Front end of a lift-out cage that holds graphics cards flat along a server's left wall. Datum: x outwards from the server's middle, y from its front, z from the floor's underside, in mm.

- Cage: side wall's face at x 89, roof's underside at z 84.5; this part joins both.
- Floor top: z 1. A standoff with M3 thread at x 180, y 404 ends at z 4; the cage is screwed down there from above.
- Long cards, 1.57 thick, end at y 443 and need holding there, at z 16.7, 37.0, 57.3 and 77.6. They cover x 99 to 210.
- Shorter cards end at y 488, with their cables in front.
- Two cards weigh about 3 kg; half rests here.
- 25 l/s of cooling air, five cables and the cards' own power leads pass through.
- 3,000 a year.

Air decides the shape. The end is a frame round two windows, 96 × 40 and 96 × 22 mm, with a 4 mm bar between them. Together they open 5,950 mm², so 25 l/s passes at about 4 m/s, and the cables use the same windows.

The piece has plain cuts and bends, with no embossed forms, so it is laser cut from 1.0 mm galvanised steel and folded on a press brake.

A flange at the top takes three rivets to the roof, and one at the inner side takes two to the cage wall. The outer flange is longer. It stands on the floor and carries the cards' weight, and its rear edge is a comb: four slots 2.4 mm high hold the last 5 mm of a long card, with 0.4 mm above and below.

A foot 18 mm wide points forwards to the standoff, where a screwdriver reaches it from above, clear of the cards.

The model, in FreeCAD:

```python
"""Left GPU end."""

import FreeCAD as App
import Part
from FreeCAD import Vector


def row(middle, pitch, count):
    return [middle + (k - (count - 1) / 2) * pitch for k in range(count)]


T = 1
RIVET_HOLE = 3.3
STANDOFF_H = 4
M3_CLEAR = 3.4
SLOT_PITCH = 20.32
CARD_OFFSET = 6
LONG_CARD = 312
SLOT_ZS = row(1.6, SLOT_PITCH, 4)
TOP_Z = 84.5
GPU_X = (88, 203)
GPU_FRAME_Y = 755
GPU_Z, GPU_RIVET_XS, GUIDE_Y, GUIDE_RIVET_Y = (T + TOP_Z) / 2, row(147.5, 40, 3), 420, 430
GPU_FOOT = (180, 404)
GPU_WALL_RIVETS = [(GUIDE_RIVET_Y, z) for z in row(GPU_Z, 61, 2)]


def profile(first, *steps):
    """A closed face. A step is the end of a line, or the end and the centre of a quarter arc."""
    edges, start = [], first
    for step in steps + (first,):
        if isinstance(step, tuple):
            end, centre = step
            radius = (start - centre).Length
            halfway = centre + (start + end - centre * 2).normalize() * radius
            edges.append(Part.Arc(start, halfway, end).toShape())
        else:
            end = step
            edges.append(Part.LineSegment(start, end).toShape())
        start = end
    return Part.Face(Part.Wire(edges))


def make_right_guide(side=1):
    """The cage's front end, with the foot by which it is screwed down. Its outer flange stands on the floor, and is a comb for the ends of the cards or their extenders."""
    middle, (x, y), inner, outer, card = GPU_RIVET_XS[1], GPU_FOOT, GPU_X[0] + T, GPU_X[1] - T, GPU_FRAME_Y - LONG_CARD
    bottom, back = STANDOFF_H + 2.5, GUIDE_Y + T
    bend = 2 * T  # outer radius of a bend; the inner one is T

    left = middle - 51
    centre = Vector(left, GUIDE_Y + bend, TOP_Z - bend)
    top_flange = profile(
        Vector(left, GUIDE_RIVET_Y + 6, TOP_Z),
        Vector(left, GUIDE_Y + bend, TOP_Z),
        (Vector(left, GUIDE_Y, TOP_Z - bend), centre),
        Vector(left, GUIDE_Y, bottom),
        Vector(left, back, bottom),
        Vector(left, back, TOP_Z - bend),
        (Vector(left, GUIDE_Y + bend, TOP_Z - T), centre),
        Vector(left, GUIDE_RIVET_Y + 6, TOP_Z - T),
    ).extrude(Vector(102, 0, 0))

    inner_centre = Vector(inner + bend, GUIDE_Y + bend, bottom)
    outer_centre = Vector(outer - bend, GUIDE_Y + bend, bottom)
    walls = profile(
        Vector(inner, GUIDE_RIVET_Y + 6, bottom),
        Vector(inner, GUIDE_Y + bend, bottom),
        (Vector(inner + bend, GUIDE_Y, bottom), inner_centre),
        Vector(outer - bend, GUIDE_Y, bottom),
        (Vector(outer, GUIDE_Y + bend, bottom), outer_centre),
        Vector(outer, card, bottom),
        Vector(outer - T, card, bottom),
        Vector(outer - T, GUIDE_Y + bend, bottom),
        (Vector(outer - bend, back, bottom), outer_centre),
        Vector(inner + bend, back, bottom),
        (Vector(inner + T, GUIDE_Y + bend, bottom), inner_centre),
        Vector(inner + T, GUIDE_RIVET_Y + 6, bottom),
    ).extrude(Vector(0, 0, TOP_Z - 4 - bottom))

    comb = Part.makeBox(T, card - GUIDE_Y, TOP_Z - 2 - T, Vector(outer - T, GUIDE_Y + 5, T))
    slots = [
        Part.makeBox(T, 10, 2.4, Vector(outer - T, card + 4 - 5, GPU_Z + side * (z - CARD_OFFSET) - 1.2))
        for z in SLOT_ZS
    ]
    wall_rivets = [
        Part.makeCylinder(RIVET_HOLE / 2, T, Vector(inner, rivet_y, rivet_z), Vector(1, 0, 0))
        for rivet_y, rivet_z in GPU_WALL_RIVETS
    ]

    left = x - 9
    centre = Vector(left, back - bend, STANDOFF_H + bend)
    foot = profile(
        Vector(left, y - 6, STANDOFF_H),
        Vector(left, back - bend, STANDOFF_H),
        (Vector(left, back, STANDOFF_H + bend), centre),
        Vector(left, back, 20),
        Vector(left, GUIDE_Y, 20),
        Vector(left, GUIDE_Y, STANDOFF_H + bend),
        (Vector(left, back - bend, STANDOFF_H + T), centre),
        Vector(left, y - 6, STANDOFF_H + T),
    ).extrude(Vector(18, 0, 0))
    guide = top_flange.fuse(walls).fuse(comb).cut(slots).cut(wall_rivets).fuse(foot)

    for z, h in ((31.5, 40), (66.5, 22)):
        guide = guide.cut(Part.makeBox(96, T, h, Vector(middle - 48, GUIDE_Y, z - h / 2)))
    top_rivets = [
        Part.makeCylinder(RIVET_HOLE / 2, T, Vector(rivet_x, GUIDE_RIVET_Y, TOP_Z - T)) for rivet_x in GPU_RIVET_XS
    ]
    foot_hole = Part.makeCylinder(M3_CLEAR / 2, T, Vector(x, y, STANDOFF_H))
    return guide.cut(top_rivets).cut(foot_hole).removeSplitter()


part = make_right_guide(-1)

result = part.mirror(Vector(0, 0, 0), Vector(1, 0, 0))
Part.show(result)
```
